- One sheet of a servo motor's rotor core. The core is 54 long and carries the magnets' flux and the motor's torque, 10.5 Nm at peak.
- Datum: shaft axis; angles from the first tie rod.
- Shaft: seat Ø24.06, knurled and then ground, since punched bores scatter; pressed in.
- Tie rods: four of Ø3 at R17, at 0°, 90°, 180° and 270°, straight through the core.
- Magnets: eight to a row, flat underneath, 14 wide and 3.5 thick at the crown, which lies at R25.2. They are glued on.
- Two rows, each over half the core's length, are turned 7.5° from each other to cancel cogging.
- The axis starts and stops often, so low inertia helps.
- 2.16 million a year; one die is wanted, not two.

Two rows at different angles would normally need two sheets. Here the octagon is turned 3.75° from the rod holes. Turned over, the same sheet stands 3.75° the other way, which makes up the 7.5° between the rows. One progressive die does it all, in 0.5 mm M400-50A; 108 sheets fill the 54 mm.

The flats lie 21.7 mm from the axis, which puts the magnets' crowns at R25.2. Nubs 0.8 mm high on the corners leave 14.1 mm between them, so each 14 mm magnet finds its place before the glue sets.

The bore is 24 mm on a 24.06 mm seat, an interference of 0.06. The rods get 3.1 mm holes, with 3.45 mm of iron left between them and the bore.

Four 5 mm holes midway between the rods take out weight. At least 2.2 mm of iron remains between them and the magnets' flats.

The model, in FreeCAD:

```python
"""Rotor lamination."""

import math

import FreeCAD as App
import Part
from FreeCAD import Vector

SHEET = 0.5
TEETH = 12
POLES = 8
STAGGER = 180 / math.lcm(TEETH, POLES)
CORE_BORE, CORE_FLAT, NUB_H, NUB_R = 24, 21.7, 0.8, 0.25
ROD_R = 17
ROD_HOLE = 3.1
LIGHT_HOLE = 5
MAGNET_W = 14
MAGNET_PLAY = 0.05


def polar(r, angle):
    return r * math.cos(math.radians(angle)), r * math.sin(math.radians(angle))


def circle_of(r, count, start=0):
    return [polar(r, start + k * 360 / count) for k in range(count)]


ROD_PLACES = circle_of(ROD_R, 4)
LIGHT_PLACES = circle_of(ROD_R, 4, 45)


def turned(corners, angle):
    c, s = polar(1, angle)
    return [(x * c - y * s, x * s + y * c) for x, y in corners]


def rotor_corners():
    """An octagon, with a nub on each corner that places the magnets. It stands half the stagger off the rods' holes, so the sheets of the second row are the same, turned over."""
    half = MAGNET_W / 2 + MAGNET_PLAY
    seat = [(CORE_FLAT + NUB_H, -half), (CORE_FLAT, -half), (CORE_FLAT, half), (CORE_FLAT + NUB_H, half)]
    return [p for k in range(POLES) for p in turned(seat, k * 360 / POLES + STAGGER / 2)]


points = [Vector(x, y, 0) for x, y in rotor_corners()]
lamination = Part.Face(Part.makePolygon(points + points[:1])).extrude(Vector(0, 0, SHEET))
upright = [e for e in lamination.Edges if abs(e.BoundBox.Center.z - SHEET / 2) < 1e-4]
lamination = lamination.makeFillet(NUB_R, upright)

holes = [Part.makeCylinder(CORE_BORE / 2, SHEET)]
for places, d in ((ROD_PLACES, ROD_HOLE), (LIGHT_PLACES, LIGHT_HOLE)):
    holes += [Part.makeCylinder(d / 2, SHEET, Vector(x, y, 0)) for x, y in places]

result = lamination.cut(holes)
Part.show(result)
```
